- Drives the first gear stage of a robot's turning axis from an upright servomotor.
- Motor shaft: 35 mm, with a 10 x 8 x 50 mm key. Measured from the shaft's shoulder, the shaft ends at 69 mm; an end plate with an M8 screw closes on it there.
- Mating gear: module 2.5, 102 teeth, 20° pressure angle, 160 mm between centres. Its teeth lie from 41 to 69 mm below the same shoulder.
- It must go in through the motor's 114.3 mm opening.
- Torque 40 N m continuous and 120 N m peak, reversing at every move; up to 4,000 rpm.
- Runs in grease, in a closed room.
- 300 a year.

The centre distance gives the tooth count: 2 × 160 / 2.5 − 102 = 26. At the peak the teeth carry 120 / 0.0325 = 3.7 kN, about 150 MPa at the root over 28 mm of face. The load reverses all day, so I choose 16MnCr5, hobbed and case-hardened. The bore is ground last, to correct what hardening moves.

The teeth are 32 mm wide, 2 mm more than the gear on each side, so small height errors don't cost contact. Above them a 54 mm hub runs up to the shaft's shoulder. It is smaller than the tooth root, so the hob runs out freely. The whole length is 71 mm, 2 mm past the shaft's end, so the end plate clamps the pinion and not the shaft. The keyway is broached right through and leaves 6.2 mm of hub above it.

The part in CadQuery (millimetres):

```python
"""Waist pinion. z = 0 is its lower end, where the end plate bears; the motor shaft's shoulder is at z = 71."""

import math
import cadquery as cq

LEAD = 1
MOTOR_SHOULDER = 10
BACKLASH = 0.15

# large motor
shaft = 35
key_width = 10

# waist stage
module = 2.5
pinion = 26
face = 28
pinion_hub = 54
wheel_up = 51
motor_up = 130


def polar(radius, degrees):
    return radius * math.cos(math.radians(degrees)), radius * math.sin(math.radians(degrees))


def spur_outline(module, teeth):
    """Involute teeth of 20 degrees with a gap on +x, as a hob leaves them."""
    pitch, angle = module * teeth / 2, math.radians(20)
    base, root, tip = pitch * math.cos(angle), pitch - 1.25 * module, pitch + module
    involute = lambda a: math.tan(a) - a
    gap = lambda r: math.degrees((math.pi * module + 2 * BACKLASH) / 4 / pitch - involute(angle) + involute(math.acos(min(base / r, 1))))
    foot = root + 0.38 * module
    radii = [foot + (tip - foot) * k / 4 for k in range(5)]
    floor = gap(foot) - math.degrees(0.38 * module / root)
    edges = []
    for k in range(teeth):
        at = lambda r, a: cq.Vector(*polar(r, 360 * k / teeth + a))
        rise, fall = [at(r, gap(r)) for r in radii], [at(r, 360 / teeth - gap(r)) for r in radii]
        floors = at(root, -floor), at(root, floor), at(root, 360 / teeth - floor)
        edges += [
            cq.Edge.makeLine(floors[0], floors[1]),
            cq.Edge.makeTangentArc(floors[1], floors[1] - floors[0], rise[0]),
            cq.Edge.makeSpline(rise),
            cq.Edge.makeThreePointArc(rise[-1], at(tip, 180 / teeth), fall[-1]),
            cq.Edge.makeSpline(fall),
            cq.Edge.makeTangentArc(floors[2], at(1, 360 / teeth - 90), fall[0]),
        ]
    return cq.Wire.assembleEdges(edges)


PINION_WIDER = 2  # than its wheel, on each side

toothed = face + 2 * PINION_WIDER
length = motor_up - MOTOR_SHOULDER - wheel_up + PINION_WIDER
keyway_top = shaft / 2 + 3.3  # DIN 6885

blank = (
    cq.Workplane("XY")
    .circle(module * (pinion + 2) / 2)
    .extrude(toothed)
    .faces(">Z")
    .edges()
    .chamfer(LEAD)
    .faces(">Z")
    .workplane()
    .circle(pinion_hub / 2)
    .extrude(length - toothed)
    .faces(">Z")
    .workplane()
    .hole(shaft)
    .faces("<Z or >Z")
    .edges()
    .chamfer(LEAD)
)

teeth = cq.Workplane("XY").add(spur_outline(module, pinion)).toPending().extrude(length)
keyway = cq.Workplane("XY").box(keyway_top, key_width, length, centered=(False, True, False))

result = blank.intersect(teeth).cut(keyway)
```
